- One of two floor members of a treadmill's stand, lying fore and aft. Distances run forward from its rear end; heights are above the floor.
- A 60 mm round upright is welded on top at 94 mm, leaning 4.7° forward.
- Two cross ties, 50 mm wide, are welded to the inner side at 158 mm (30 high) and 475 mm (25 high), both centred 31 mm up.
- A 50 mm square extension leg slides 100 mm into the rear end. An upright M8 bolt holds it at 21 mm.
- 14 mm high rubber pads are screwed underneath at 73 and 483 mm. A cap closes the front end, with a screw from above at 541 mm.
- Worst load, from a heavy runner: the upright is pulled forward with 1,800 N at 165 mm height while the first tie presses down with 2,100 N.
- The front end may reach 620 mm.
- 60,000 a year.

The leg decides the section. A 55 x 55 x 2 mm tube has a 51 mm bore, which leaves the 50 mm leg half a millimetre a side. Its top then lies 69 mm above the floor and its axis 41.5.

For strength I add the two worst moments. The upright's pull gives 1,800 N x 123.5 mm = 222 N·m. The tie's load between pads 410 mm apart gives 2,100 x 85 x 325 / 410 = 141 N·m. Over a section modulus of about 6,950 mm³ that is 52 MPa, so S235 is enough.

It is sawn to 568 mm and drilled in a jig. The leg bolt's 9 mm hole passes both walls. The pads and the cap take tapping screws, so they need only pilots of 3.8 and 3.3 mm in one wall. The upright's foot is shaped to the tube, so the top stays plain there. It is powder coated with the welded stand.

The part in CadQuery (millimetres):

```python
"""Base tube.

It runs forward along y from its rear end at y = 0; z = 0 is its axis, 41.5 mm above the floor.
The constants that end in _Y are places along the whole treadmill, where the tube's rear end lies at BASE_Y.
"""

import cadquery as cq

PILOT_42 = 3.3
PILOT_48 = 3.8
UP = (0, 0, 1)
DOWN = (0, 0, -1)
BASE_Y = 1262
BASE = 55
BASE_TUBE = (BASE, BASE, 2, 568)
LEG_BOLT_Y = 1283
END_SCREW_Y = 1803
PADS_Y = (1335, 1745)


def down(y, d, z, depth):
    return (0, y, z), DOWN, d, depth


def up(y, d, z, depth=4):
    return (0, y, z), UP, d, depth


BASE_HOLES = [down(LEG_BOLT_Y - BASE_Y, 9, BASE / 2, BASE), down(END_SCREW_Y - BASE_Y, PILOT_42, BASE / 2, 4),
              *[up(y - BASE_Y, PILOT_48, -BASE / 2) for y in PADS_Y]]


def aim(point, way):
    """A workplane whose z points along way."""
    return cq.Workplane(cq.Plane(origin=point, xDir=(1, 0, 0), normal=way))


def drill(part, holes):
    for mouth, way, d, depth in holes:
        part = part.cut(aim(mouth, way).circle(d / 2).extrude(depth))
    return part


width, height, wall, length = BASE_TUBE

bore = (
    cq.Workplane("XZ")
    .rect(width - 2 * wall, height - 2 * wall)
    .extrude(-length)
    .edges("|Y")
    .fillet(wall)
)
part = (
    cq.Workplane("XZ")
    .rect(width, height)
    .extrude(-length)
    .edges("|Y")
    .fillet(2 * wall)
    .cut(bore)
)

result = drill(part, BASE_HOLES)
```
